When a cleaning robot's dust drawer is shut, its port has to meet a fixed air duct without leaking. This part closes the joint.

- Both ports are 42 x 22 mm with 4 mm corners, and face each other on one centre line.
- The faces are parallel and 3 mm apart with the drawer locked; this gap varies by a few tenths.
- Round the port the duct's face is flat over at least 52 mm of width and 46 mm of height.
- The drawer closes straight toward the duct and opens straight away from it, about once a day.
- Suction up to 4,000 Pa; dust and hair pass through.
- It must stay on the duct, and push the drawer back with less than 10 N.

The yearly need is 1,000.

The gap varies and the push is limited, so the seal must be soft and thicker than the gap. I cut it from 4 mm foam sheet on a steel-rule die. In a 3 mm gap it is squeezed by 25%, and it still touches if the gap opens by half a millimetre.

The opening matches the ports, 42 x 22 mm with 4 mm corners, so no edge stands in the air where hair could catch. A rim of 3.5 mm all round makes it 49 x 29 mm, which stays on the duct's flat. The drawer presses it squarely and doesn't rub across it, so such a narrow rim can be glued to the duct.

The rim covers about 460 mm². A soft sponge that gives 12 kPa at this squeeze pushes back with 460 x 0.012 = 5.5 N. A firm grade would break the 10 N limit, so the drawing must name the softness. It must also ask for closed cells, since the suction would draw air straight through the narrow rim of an open-celled foam.

CAD program (CadQuery, mm):

```python
"""Inlet gasket."""

import cadquery as cq

INLET = (42, 22)
GASKET_T = 4
GASKET_RIM = 3.5


def slab(w, h, r, z0, z1):
    """Pad of w by h from z0 to z1 with corner radius r."""
    return (
        cq.Workplane("XY", origin=(0, 0, z0))
        .rect(w, h)
        .extrude(z1 - z0)
        .edges("|Z")
        .fillet(r)
    )


port = INLET
rim = GASKET_RIM

part = slab(port[0] + 2 * rim, port[1] + 2 * rim, 4 + rim, 0, GASKET_T)
part = part.cut(slab(*port, 4, 0, GASKET_T))

result = part
```
